Insulator that carries one live copper contact above an earthed channel, at 1500 V DC.

- Datum: centre of the underside; x points to the cable terminal.
- Above: a flat copper foot, 32 x 2.5 mm, drawn down by two live ST4.8 x 16 screws from below at (±10, 0). Heads 9.5 mm wide and 3.7 high, on 1.2 mm washers.
- Below: an insulating plate, 35 x 45 x 2 mm, then the 2.5 mm channel. Two earthed M5 screws enter 8.3 mm at (0, ±14). Locating holes, 6 mm in the channel, at (8.5, 16.5) and (-8.5, -16.5).
- An M10 bolt head turns at x = 30, corner radius 9.8 mm, hanging 6.4 mm below the foot.
- Creepage from live screw heads to the channel: 20 mm or more.
- Terminal torque 32 N m; link push or pull 175 N.
- Room: 56 mm wide, 30 mm high.
- 40,000 a year.

Creepage sets the height. The live heads hang in wells 11 mm wide and 20.2 mm deep, which gives about 17 mm down the wall; the plate adds 2 mm along the joint and 2 mm down its edge. With a 5.3 mm roof the block is 25.5 mm high.

The terminal torque puts 32,000 / 20 = 1,600 N on each screw. I make the roof holes 4.9 mm so that the screws act as dowels; they bear on the moulding with 1,600 / (4.8 x 5.3) = 63 MPa. Two 5.9 mm spigots locate the block; the clamp of the M5 screws must take most of the turning.

At 40 mm long the block clears the bolt head by 0.4 mm.

BMC, a glass-filled polyester, resists tracking and does not creep. It is compression moulded over two closed M5 brass inserts, 7.7 mm from the wells. Four 7 mm cores even out the cure. Draft is 0.75 degrees, and wells, cores and grooves open at the underside, where the mould parts.

CAD program (CadQuery, mm):

```python
"""Block."""

from math import radians, tan
import cadquery as cq

BLOCK_L, BLOCK_W, BLOCK_H = 40, 50, 25.5
BLOCK_CHAMFER, BLOCK_R = 5, 1.5
DRAFT = 0.75
GROOVE_W, GROOVE_H, GROOVE_R, GROOVE_PITCH = 3.8, 10, 1.7, 20
GROOVE_DEPTH = 5
POCKET_D, POCKET_ROOF, POCKET_R = 11, 5.3, 0.5  # wells that give the live screw heads 17 of clearance and 21 of creepage to the channel
CORE_D, CORE_PITCH = 7, (27, 22)  # coring for an even cure
RECESS_L, RECESS_W, RECESS_PITCH = 8, 9, 24
RECESS_DEPTH = 5
NOTCH_W, NOTCH_DEPTH, NOTCH_REACH = 12, 0.5, 6  # in the top's two end edges
INSERT_PITCH = 28
INSERTS = [(0, s * INSERT_PITCH / 2) for s in (-1, 1)]
SPIGOT_D, SPIGOT_PLAY, SPIGOT_H, SPIGOT_X, SPIGOT_Y = 6, 0.1, 4.2, 8.5, 16.5  # they pass through the plate and key the block to the channel
SPIGOTS = [(s * SPIGOT_X, s * SPIGOT_Y) for s in (-1, 1)]
DOWEL_D = 4.9  # the contact screws fit the wells' roofs closely, and so dowel the foot against the terminal's torque
SCREW_PITCH = 20
SCREWS = [(s * SCREW_PITCH / 2, 0) for s in (-1, 1)]
INSERT_D = 8
INSERT_L = 12


def block_body():
    """The block's outside, chamfered across both ends."""
    outline = cq.Sketch().rect(BLOCK_L, BLOCK_W).vertices().fillet(BLOCK_R)
    body = cq.Workplane("XY").placeSketch(outline).extrude(BLOCK_H, taper=DRAFT)
    chamfers = (
        cq.Workplane("XZ")
        .pushPoints([(s * (BLOCK_L / 2 - BLOCK_H * tan(radians(DRAFT))), BLOCK_H) for s in (-1, 1)])
        .polygon(4, 2 * BLOCK_CHAMFER)
        .extrude(BLOCK_W, both=True)
    )
    return body.cut(chamfers)


def insert_body():
    """The outside of an insert: two bands, and a waist that anchors it."""
    # The bands are knurled against turning
    r, waist_r = INSERT_D / 2, INSERT_D / 2 - 1.2 / 2
    low, high = INSERT_L / 2 - 2.5 / 2, INSERT_L / 2 + 2.5 / 2
    return (
        cq.Workplane("XZ")
        .polyline([
            (0, 0), (r, 0), (r, low), (waist_r, low),
            (waist_r, high), (r, high), (r, INSERT_L), (0, INSERT_L),
        ])
        .close()
        .revolve(360, (0, 0), (0, 1))
    )


# Two round-topped grooves in each side
grooves = (
    cq.Workplane("XY")
    .rarray(GROOVE_PITCH, BLOCK_W, 2, 2)
    .rect(GROOVE_W, 2 * GROOVE_DEPTH)
    .extrude(GROOVE_H, taper=DRAFT)
    .edges("|Y and >Z")
    .fillet(GROOVE_R)
)

# Screw wells and coring, open below
hollows = (
    cq.Workplane("XY")
    .pushPoints(SCREWS)
    .circle(POCKET_D / 2)
    .rarray(*CORE_PITCH, 2, 2)
    .circle(CORE_D / 2)
    .extrude(BLOCK_H - POCKET_ROOF, taper=DRAFT)
    .edges(">Z")
    .fillet(POCKET_R)
)
dowel_holes = (
    cq.Workplane("XY", origin=(0, 0, BLOCK_H - POCKET_ROOF))
    .pushPoints(SCREWS)
    .circle(DOWEL_D / 2 + POCKET_ROOF * tan(radians(DRAFT)))
    .extrude(POCKET_ROOF, taper=DRAFT)
)

# Spigots
spigots = (
    cq.Workplane("XY")
    .pushPoints(SPIGOTS)
    .circle((SPIGOT_D - SPIGOT_PLAY) / 2)
    .extrude(-SPIGOT_H, taper=DRAFT)
    .edges("<Z")
    .chamfer(0.4)
)

# Recesses and notches under the contact
recess_outlines = (
    cq.Sketch()
    .push([(0, s * RECESS_PITCH / 2) for s in (-1, 1)])
    .rect(RECESS_L, RECESS_W)
    .reset()
    .vertices()
    .fillet(BLOCK_R)
)
recesses = (
    cq.Workplane("XY", origin=(0, 0, BLOCK_H))
    .placeSketch(recess_outlines)
    .extrude(-RECESS_DEPTH, taper=DRAFT)
)
notches = (
    cq.Workplane("XY", origin=(0, 0, BLOCK_H - NOTCH_DEPTH))
    .pushPoints([(-BLOCK_L / 2, 0), (BLOCK_L / 2, 0)])
    .box(2 * NOTCH_REACH, NOTCH_W, NOTCH_DEPTH, centered=(True, True, False))
)

block = (
    block_body()
    .cut(grooves)
    .cut(hollows)
    .cut(dowel_holes)
    .union(spigots)
    .cut(recesses)
    .cut(notches)
)
seat = insert_body()
for x, y in INSERTS:
    block = block.cut(seat.translate((x, y, 0)))

result = block
```
